Between two joints of a swimming robot's tail, this part is the watertight skin. Datum: its middle, x along the tail.

- The joint axes lie at x = ±68 mm. The next link has the same skin, and the two must not touch at 83 degrees of bend.
- Rubber gaiters with 64 mm cuffs are drawn over both ends and held by 10 mm clamp bands. They must not creep off.
- Inside is a metal block, 61.9 mm across and 30 mm long, with M3 threads at x = -10.5, 0 and 10.5, above and below. Countersunk sealing screws with 6 mm heads go into them.
- On the last link a cap closes one end, with an O-ring made for a 62 mm bore.
- The inner frame takes the bending; this part sees 1 m of water.
- The tail must float, so every gram counts.
- Chlorinated water, in public view. 45 a year.

The O-ring fixes the bore at 62 mm. With a 2 mm wall the outside is 66 mm, which stretches the 64 mm cuffs enough to grip. A 3 mm wall would add 36 g to each link for no gain, as the frame takes the bending.

At 70 mm long, the rims keep more than 5 mm apart at 83 degrees. Tubes 10 mm longer would collide.

I turn it from thick-walled 6061 tube in two chuckings, then polish and anodise it. Collars 71 mm across stand at x = ±20 mm, and each clamp band lies against one. At the rim a bead 0.5 mm high keeps the cuff from creeping off. Both ends are alike, so it fits either way round.

A curved surface would not seal under the screws, so a flat 0.4 mm deep is milled above and below. It leaves 1.6 mm of wall, and the countersink takes 1.3 mm of that. The bore has a lead-in at each end for the O-ring.

The part in FreeCAD (millimetres):

```python
"""Link tube."""

import FreeCAD as App
import Part
from FreeCAD import Vector

THREAD = {3: (0.5, 3.4, 4), 4: (0.7, 4.5, 5.6)}
LEAD_IN = 0.5
TUBE_D, BORE, TUBE_L = 66, 62, 70
COLLAR_D, COLLAR_W, COLLAR_PITCH = 71, 3, 40
BEAD_H, BEAD_W = 0.5, 2  # keeps the sleeve on
FLAT_DEPTH = 0.4
FLAT_W = 12
SCREW_PITCH = 10.5
SINK_D = 6
TUBE_SCREWS = (-SCREW_PITCH, 0, SCREW_PITCH)
FLAT_Z, FLAT_L = TUBE_D / 2 - FLAT_DEPTH, COLLAR_PITCH - COLLAR_W - 3


def sleeve_seat(end):
    """Outline (x, radius) of a tube's end at x = end: collar, seat for the sleeve, bead, and the bore's lead-in."""
    r, collar = TUBE_D / 2, end - TUBE_L / 2 + COLLAR_PITCH / 2
    near, far = collar - COLLAR_W / 2, collar + COLLAR_W / 2
    return [(near, r), (near, COLLAR_D / 2 - LEAD_IN), (near + LEAD_IN, COLLAR_D / 2), (far - LEAD_IN, COLLAR_D / 2), (far, COLLAR_D / 2 - LEAD_IN), (far, r),
            (end - BEAD_W - BEAD_H, r), (end - BEAD_W, r + BEAD_H), (end - LEAD_IN, r + BEAD_H), (end, r), (end, BORE / 2 + LEAD_IN), (end - 2 * LEAD_IN, BORE / 2)]


def slot(length, width, z):
    """Face of a slot along X, centred on the Z axis at height z."""
    x, y = (length - width) / 2, width / 2
    return Part.Face(Part.Wire([
        Part.LineSegment(Vector(-x, -y, z), Vector(x, -y, z)).toShape(),
        Part.Arc(Vector(x, -y, z), Vector(x + y, 0, z), Vector(x, y, z)).toShape(),
        Part.LineSegment(Vector(x, y, z), Vector(-x, y, z)).toShape(),
        Part.Arc(Vector(-x, y, z), Vector(-x - y, 0, z), Vector(-x, -y, z)).toShape(),
    ]))


half = sleeve_seat(TUBE_L / 2)
points = [Vector(-x, r, 0) for x, r in half] + [Vector(x, r, 0) for x, r in reversed(half)]
profile = Part.Face(Part.makePolygon(points + points[:1]))
tube = profile.revolve(Vector(0, 0, 0), Vector(1, 0, 0), 360)

flat = slot(FLAT_L, FLAT_W, FLAT_Z).extrude(Vector(0, 0, 2 * FLAT_DEPTH))
down = Vector(0, 0, -1)
cutters = [flat]
for x in TUBE_SCREWS:
    top = Vector(x, 0, FLAT_Z)
    cutters.append(Part.makeCylinder(THREAD[3][1] / 2, 4, top, down))
    cutters.append(Part.makeCone(SINK_D / 2, 0, SINK_D / 2, top, down))

for side in (0, 180):
    for cutter in cutters:
        tube = tube.cut(cutter.rotated(Vector(0, 0, 0), Vector(1, 0, 0), side))

result = tube.removeSplitter()
Part.show(result)
```
